- Wheel body for a pupil-built robot car, pushed on a gearmotor's shaft by hand and pulled off again, with 50 N at most.
- Datum: the gearmotor's outer face, on the axle; distances run outward.
- Shaft: plastic, 9 mm long, 5.4 ±0.04 mm round, 3.7 mm across flats, which cover the last 8 mm; the last 7 mm are parallel.
- Screw heads stand out 5.4 mm, about 22 mm from the axle.
- Tyre: rubber, its middle 20.5 mm out. Its beads are 45.6 mm inside and 22.8 mm over their outer faces, and want about 3% of stretch.
- Nothing may stand out beyond 42 mm.
- Loads: 0.08 N m; 6.5 N radial and 4.4 N sideways at 34 mm radius.
- 4,000 a year, in a visible colour.

The joint to the shaft comes first. Two flats in the bore carry the torque with 0.1 mm of play at the shaft's tip, which the draft widens to 0.25 mm toward the mouth. Four small crush ribs, 0.1 mm tight on the diameter, grip the round sides. Their crests yield, so scatter in the mouldings changes the push less. The mould's pin is lapped in until the crests hold ±0.04 mm on the diameter, as the shaft does; they are then 0.02 to 0.18 mm tight. I expect 20 to 50 N, to be tested.

ABS is tough enough for this and moulds in bright yellow. The hub reaches in to 1 mm from the gearmotor, using the last 8 mm of the shaft. The barrel starts 7.5 mm out, 2.1 mm clear of the screw heads, and ends at 33.5 mm.

The tyre sits on a 47 mm barrel, which stretches its beads by 3%, between 53 mm flanges 22.8 mm apart at the seat. Slides in the mould form this groove.

Five spokes, 2.6 mm thick, join barrel and hub near the outer face. Ribs 4 mm deep behind them stiffen the wheel against side load without thick sections that would sink.

CAD program (CadQuery, mm):

```python
"""Rim. The barrel's inner edge lies on z = 0, 7.5 mm out from the gearmotor's outer face; the spokes face +z, which is outward."""

import math
import cadquery as cq

RIM_D, RIM_W, RIM_FLANGE = 53, 26, 1.4
BARREL_D, BARREL_WALL, FLANGE_SLOPE = 47, 1.5, 0.2
LIP_D, LEDGE_D, LEDGE_Z = 45.5, 41, 23.6
SPOKES, SPOKE_TIP_R, SPOKE_TIP_W, SPOKE_VALLEY_R, SPOKE_FILLET = 5, 23, 4.8, 9.5, 3.5
SPOKE_Z, SPOKE_T = 22.2, 2.6
SPOKE_RIB_T, SPOKE_RIB_H = 1.4, 4
STUD_D, STUD_H, STUD_R = 2.4, 0.5, 14.5
CAP_D, CAP_TOP_D, CAP_DISH_D, CAP_DISH = 17, 13.5, 10.5, 0.5
HUB_D, HUB_OUT, COLLAR_D, COLLAR_OUT = 8, 6.5, 10, 2.5
HUB_CORE_D, HUB_PLAY, HUB_CORNER_R = 3.4, 0.1, 0.4  # the bore slips over the shaft, and its flats turn the wheel
HUB_GRIP, CRUSH_ANGLE, CRUSH_TOP, CRUSH_FLANK = 0.1, 33, 0.1, 30  # four crush ribs hold it on; their crests yield, so it should go on and off with 20 to 50 N, still to be tested
DRAFT = 1
BORE_DRAFT = 0.6
LEAD_IN = 0.3
SHAFT_D = 5.4
SHAFT_FLATS = 3.7
SHAFT_FLAT_L = 8
SEAT_L = 7
LEAN, BORE_LEAN = math.tan(math.radians(DRAFT)), math.tan(math.radians(BORE_DRAFT))


def polar(radius, angle):
    return radius * math.cos(math.radians(angle)), radius * math.sin(math.radians(angle))


def two_flats(diameter, flats, corner_r):
    return (
        cq.Sketch()
        .circle(diameter / 2)
        .rect(flats, diameter + 1, mode="i")
        .vertices()
        .fillet(corner_r)
        .reset()
    )


def crush_ribs(lead_in):
    """Two ribs in the hub for each of the shaft's round lands, free of draft and ramped toward the mouth."""
    crest_r, root_w = (SHAFT_D - HUB_GRIP) / 2, CRUSH_TOP + 2 * LEAD_IN * math.tan(math.radians(CRUSH_FLANK))
    bottom = lead_in / 2 - HUB_OUT
    rib = (
        cq.Workplane("XY", origin=(0, 0, bottom))
        .polyline([(crest_r, CRUSH_TOP / 2), (crest_r, -CRUSH_TOP / 2),
                   (crest_r + LEAD_IN, -root_w / 2), (crest_r + LEAD_IN, root_w / 2)])
        .close()
        .extrude(SEAT_L + lead_in / 2)
    )
    ribs = cq.Workplane("XY")
    for land in (90, 270):
        for angle in (CRUSH_ANGLE, -CRUSH_ANGLE):
            ribs = ribs.union(rib.rotate((0, 0, 0), (0, 0, 1), land + angle))
    ramp = cq.Solid.makeCone(crest_r + LEAD_IN / 2, crest_r - LEAD_IN / 2, 2 * lead_in, cq.Vector(0, 0, bottom))
    return ribs.cut(cq.Workplane(obj=ramp))


rim_r, barrel_r, bore_r = RIM_D / 2, BARREL_D / 2, BARREL_D / 2 - BARREL_WALL
seat = RIM_FLANGE + FLANGE_SLOPE
face_z = SPOKE_Z + SPOKE_T

# Barrel with its two flanges
barrel = (
    cq.Workplane("XZ")
    .polyline([(bore_r, 0), (rim_r, 0), (rim_r, RIM_FLANGE), (barrel_r, seat), (barrel_r, RIM_W - seat),
               (rim_r, RIM_W - RIM_FLANGE), (rim_r, RIM_W), (LIP_D / 2, RIM_W), (LIP_D / 2 - 0.5, LEDGE_Z),
               (LEDGE_D / 2, LEDGE_Z), (LEDGE_D / 2, SPOKE_Z), (bore_r - LEAN * SPOKE_Z, SPOKE_Z)])
    .close()
    .revolve(360, (0, 0, 0), (0, 1, 0))
    .edges(">Z")
    .fillet(0.9)
)

# Star of five spokes, each with a mock wheel stud and a rib behind it
tip_angle = math.degrees(math.asin(SPOKE_TIP_W / 2 / SPOKE_TIP_R))
corners = ((SPOKE_TIP_R, -tip_angle), (SPOKE_TIP_R, tip_angle), (SPOKE_VALLEY_R, 180 / SPOKES))
star = (
    cq.Workplane("XY", origin=(0, 0, SPOKE_Z))
    .polyline([polar(r, a + k * 360 / SPOKES) for k in range(SPOKES) for r, a in corners])
    .close()
    .extrude(SPOKE_T)
    .edges("|Z")
    .filter(lambda e: math.hypot(e.Center().x, e.Center().y) < STUD_R)
    .fillet(SPOKE_FILLET)
)
stud = cq.Solid.makeCone(STUD_D / 2, STUD_D / 3, STUD_H)
studs = (
    cq.Workplane("XY", origin=(0, 0, face_z))
    .polarArray(STUD_R, 0, 360, SPOKES)
    .eachpoint(lambda loc: stud.moved(loc), True)
)
spoke_ribs = (
    cq.Workplane(cq.Plane((0, 0, SPOKE_Z), (1, 0, 0), (0, 0, -1)))
    .polarArray((barrel_r + HUB_CORE_D) / 2 - 0.5, 0, 360, SPOKES)
    .rect(barrel_r - HUB_CORE_D - 0.5, SPOKE_RIB_T)
    .extrude(SPOKE_RIB_H, taper=DRAFT)
)

# Hub with its collar and dished cap
hub = (
    cq.Workplane("XZ")
    .polyline([(0, -HUB_OUT), (HUB_D / 2, -HUB_OUT), (HUB_D / 2 + LEAN * (HUB_OUT - COLLAR_OUT), -COLLAR_OUT),
               (COLLAR_D / 2, -COLLAR_OUT), (COLLAR_D / 2 + BORE_LEAN * (SPOKE_Z + COLLAR_OUT), SPOKE_Z),
               (CAP_D / 2, SPOKE_Z), (CAP_D / 2, face_z), (CAP_TOP_D / 2, RIM_W), (CAP_DISH_D / 2, RIM_W),
               (CAP_DISH_D / 2 - CAP_DISH, RIM_W - CAP_DISH), (CAP_DISH_D / 6, RIM_W), (0, RIM_W)])
    .close()
    .revolve(360, (0, 0, 0), (0, 1, 0))
)

# Bore for the TT shaft's two flats, with a lead-in and crush ribs; beyond it the hub is cored
lead_in = SHAFT_FLAT_L - SEAT_L
sections = [
    two_flats(SHAFT_D + play, SHAFT_FLATS + play, HUB_CORNER_R).moved(cq.Location(cq.Vector(0, 0, depth - HUB_OUT)))
    for depth, play in ((0, HUB_PLAY + 2 * LEAD_IN), (lead_in, HUB_PLAY + 2 * BORE_LEAN * SEAT_L), (SHAFT_FLAT_L, HUB_PLAY))
]
bore = cq.Workplane("XY").placeSketch(*sections).loft(ruled=True)
core = cq.Workplane(obj=cq.Solid.makeCone(HUB_CORE_D / 2, HUB_CORE_D / 2 - BORE_LEAN * face_z, face_z - CAP_DISH))

result = (
    barrel.union(star)
    .union(studs)
    .union(spoke_ribs)
    .union(hub)
    .cut(bore)
    .union(crush_ribs(lead_in))
    .cut(core)
)
```
